A motor's rear cover has to be sealed against coolant jets where it meets a flat metal shield, and feet on the cover hold that joint 1.5 mm open. All sizes are from the motor's axis: a round pilot 70.6 mm across stands inside the joint, and outside it the cover's skirt leaves a 78.4 mm square whose corners are cut back to 25.7 mm from both centre lines. On an 84 mm circle lie four screw heads 7 mm across, at 58.5° and every 90°, and four feet 6.8 mm across round the cover's own screws, at 31.5° and every 90°; it is 50,000 a year, with service from -10 °C to hot. The cover is hollow: along its four sides the wall presses only on what lies more than 37 mm from the centre lines, at the corners on what lies more than 36.7 mm from the axis, and round each of the eight screws a column 13 mm across presses too.

The joint is flat, so a flat gasket die-cut from NBR sheet does the job. It resists coolant and needs only a steel-rule die. An O-ring would want a groove, and the outline leaves little width for one.

The sheet is 2 mm thick and soft, about 50 Shore A. The feet stop the cover at 1.5 mm, which squeezes it by 25 % however hard the screws are tightened.

The bore is 70.7 mm, so the pilot centres it during fitting. The outline stays 0.3 mm inside the skirt, which leaves the rubber some room to spread, but not enough alone. Along the sides the wall presses a band 38.9 - 37 = 1.9 mm wide and drives out 1.9 × 0.5 = 0.95 mm² of its section. The gap takes 0.3 × 1.5 = 0.45 mm²; the other 0.5 mm² moves inward, where the cover is hollow and the rubber can rise. At the columns, which come within 0.2 mm of the pilot, it has to flow out to both sides. Screw heads and feet are cleared by notches of 3.6 mm radius, open to the outside. Plain round holes would break through the edges and leave a loose scrap at each corner. The unbroken band inside the notches is 42 - 3.6 - 35.35 = 3.05 mm wide at its narrowest, and all screws lie outside it.

The part in CadQuery (millimetres):

```python
"""Cover gasket."""

import math
import cadquery as cq


def polar(r, angle):
    return r * math.cos(math.radians(angle)), r * math.sin(math.radians(angle))


FRAME = 80
HALF = FRAME / 2
SHOULDER = 26.5  # half the width of a side between its corner reliefs
RELIEF_R = 5.3
SCREW_CIRCLE_R = 42
TIE_ANGLE = 58.5

GASKET_T = 2
COVER_PILOT_R = 35.3
SKIRT_T, SKIRT_ROOM = 0.8, 0.3  # the cover's skirt round the gasket


def notch(hole, r, reach=46):
    """A notch round a screw, open to the nearest side and to the corner relief."""
    x, y = hole
    d = r * math.sqrt(0.5)
    return (
        cq.Workplane("XY")
        .moveTo(x - r, y)
        .threePointArc((x - d, y - d), (x, y - r))
        .lineTo(x + 9, y - r)
        .lineTo(x + 9, reach)
        .lineTo(x - r, reach)
        .close()
        .extrude(GASKET_T)
    )


inset = SKIRT_T + SKIRT_ROOM
side, shoulder = 2 * (HALF - inset), 2 * (SHOULDER - inset)

# a cross with rounded corner reliefs
part = (
    cq.Workplane("XY")
    .rect(side, shoulder)
    .extrude(GASKET_T)
    .union(cq.Workplane("XY").rect(shoulder, side).extrude(GASKET_T))
)
part = (
    part.edges("|Z")
    .filter(lambda e: abs(abs(e.Center().x) - abs(e.Center().y)) < 0.01)
    .fillet(RELIEF_R + inset)
)

# a tie screw and a cover screw on each side
notches = notch(polar(SCREW_CIRCLE_R, TIE_ANGLE), 3.6).mirror("YZ", union=True)
for k in range(4):
    part = part.cut(notches.rotate((0, 0, 0), (0, 0, 1), 90 * k))

part = part.cut(cq.Workplane("XY").circle(COVER_PILOT_R + 0.05).extrude(GASKET_T))

result = part
```
